Design the sheet for the stator core of a small servo motor with twelve coils, one on each tooth, and a ten-pole rotor. The stack is 23.8 mm long, of 68 sheets; that makes 1.36 million a year.

From the axis:
- rotor 33.3 mm across, up to 6000 rpm, so the field alternates at 500 Hz;
- aluminium frame with a 56 mm bore, shrunk on, which must still grip at 100 °C against 1.9 N m;
- coils up to 2.7 mm thick beside the tooth and 5.66 mm along it, with 0.2 mm of insulating tape at both ends, and 0.5 mm between neighbouring coils;
- insulators on both ends of each tooth, with 1.4 mm pegs at 24.85 mm radius, up to 11.2 mm wide;
- the tip of an M2.5 earth screw, which may reach in to 27.8 mm radius, 117° round from a tooth's middle.

The wire is laid by a nozzle that needs a 2 mm lane.

With 0.5 mm between finished coils, a 2 mm nozzle can't work in a closed ring. So the sheet is a chain of twelve segments: eleven joints hang on 0.4 mm webs at the rim, and the twelfth is parted. Unrolled, the teeth stand 14.4 mm apart, and 11.2 mm insulators leave 3.2.

A slot behind each web lets it bend by 30° at about 8% strain. The joints are lanced without scrap, so they butt shut again.

At 500 Hz thin sheet keeps the eddy losses down: M270-35A, 0.35 mm, from a progressive die. The bore of 34 mm leaves 0.35 mm round the rotor. The outside is 56.08 mm, still 0.03 tight at 100 °C.

Teeth are 4.8 mm wide with 7.4 mm tips, and the slot is 6.1 mm deep with a floor square to the tooth, so the coil lies flat. Grooves in the rim take weld seams. One is widened to 6 mm and is 0.6 deep, clear of the earth screw.

CAD program (CadQuery, mm):

```python
"""Lamination. A chain of twelve segments with two free ends, shown closed. It unrolls into a straight row for winding."""

import math
import cadquery as cq

BORE_D = 56
TEETH = 12
LAMINATION_T = 0.35
CORE_OD, CORE_BORE = BORE_D + 0.08, 34  # shrink fit in the frame, still 0.03 tight at 100 C
TOOTH_WIDE, TIP_WIDE, TIP_BACK, SLOT_FLOOR = 4.8, 7.4, 17.8, 23.9
SLOT_R = 0.25
JOINT_CLOCKS = [360 * (k - 0.5) / TEETH for k in range(TEETH)]  # the first joint is parted; the other eleven are hinges
JOINT_CUT = 0.02  # the joints are lanced without scrap, and butt shut under the frame's grip
HINGE_WEB, RELIEF_WIDE, RELIEF_LONG = 0.4, 0.5, 1.8  # the web at the rim bends by 30 degrees, at a strain of about 8%
HINGE_AT = CORE_OD / 2 - HINGE_WEB - RELIEF_WIDE / 2
WELD_GROOVE_D = 1.2
EARTH_RELIEF_CLOCK, EARTH_RELIEF_WIDE = 4 * 360 / TEETH, 6  # one weld groove is widened under the tip of the earth screw
PEG_AT = 24.85
PEG_HOLE = 1.5


def polar(radius, degrees):
    return radius * math.cos(math.radians(degrees)), radius * math.sin(math.radians(degrees))


def winding_slot():
    """One slot between two teeth, about +x, from the bore round to the bore."""
    half = 180 / TEETH
    mouth = math.sqrt((CORE_BORE / 2 - 1) ** 2 - (TIP_WIDE / 2) ** 2)
    flank = [(mouth, TIP_WIDE / 2), (TIP_BACK, TIP_WIDE / 2), (TIP_BACK, TOOTH_WIDE / 2), (SLOT_FLOOR, TOOTH_WIDE / 2)]
    c, s = polar(1, -half)
    side = [(c * x - s * y, s * x + c * y) for x, y in flank]
    points = [*side, (SLOT_FLOOR / c, 0), *[(x, -y) for x, y in side[::-1]]]
    # the corners at the mouth and the middle of the floor stay sharp
    return (
        cq.Workplane("XY")
        .polyline(points)
        .close()
        .extrude(LAMINATION_T)
        .edges("|Z")
        .filter(lambda e: TIP_BACK < e.Center().Length < SLOT_FLOOR / c)
        .fillet(SLOT_R)
    )


parted, *hinged = JOINT_CLOCKS
hinge_span = hinged[-1] - hinged[0]
pitch = 360 / TEETH

lamination = cq.Workplane("XY").circle(CORE_OD / 2).circle(CORE_BORE / 2).extrude(LAMINATION_T)

slot = winding_slot()
for clock in JOINT_CLOCKS:
    lamination = lamination.cut(slot.rotate((0, 0, 0), (0, 0, 1), clock))

lamination = (
    lamination
    # the slots that leave a thin web at the rim
    .polarArray(HINGE_AT, hinged[0], hinge_span, len(hinged))
    .slot2D(RELIEF_LONG, RELIEF_WIDE, 90)
    .cutBlind(LAMINATION_T)
    # the joints, from the slot floor out to the hinges
    .polarArray((SLOT_FLOOR + HINGE_AT) / 2, hinged[0], hinge_span, len(hinged))
    .rect(HINGE_AT - SLOT_FLOOR, JOINT_CUT)
    .cutBlind(LAMINATION_T)
    # the parted joint runs out through the rim
    .polarArray(CORE_OD / 2, parted, 360, 1)
    .rect(CORE_OD - 2 * SLOT_FLOOR, JOINT_CUT)
    .cutBlind(LAMINATION_T)
    # for the seams along each segment, and the one that closes the ring
    .polarArray(CORE_OD / 2, EARTH_RELIEF_CLOCK + pitch, 360 - 2 * pitch, TEETH - 1)
    .circle(WELD_GROOVE_D / 2)
    .cutBlind(LAMINATION_T)
    .polarArray(CORE_OD / 2, parted, 360, 1)
    .circle(WELD_GROOVE_D / 2)
    .cutBlind(LAMINATION_T)
    # the shallow notch in the rim that lets the earth screw seat on its tag, and not on the core
    .polarArray(CORE_OD / 2, EARTH_RELIEF_CLOCK, 360, 1)
    .slot2D(EARTH_RELIEF_WIDE, WELD_GROOVE_D, 90)
    .cutBlind(LAMINATION_T)
    .polarArray(PEG_AT, 0, 360, TEETH)
    .circle(PEG_HOLE / 2)
    .cutBlind(LAMINATION_T)
)

result = lamination
```
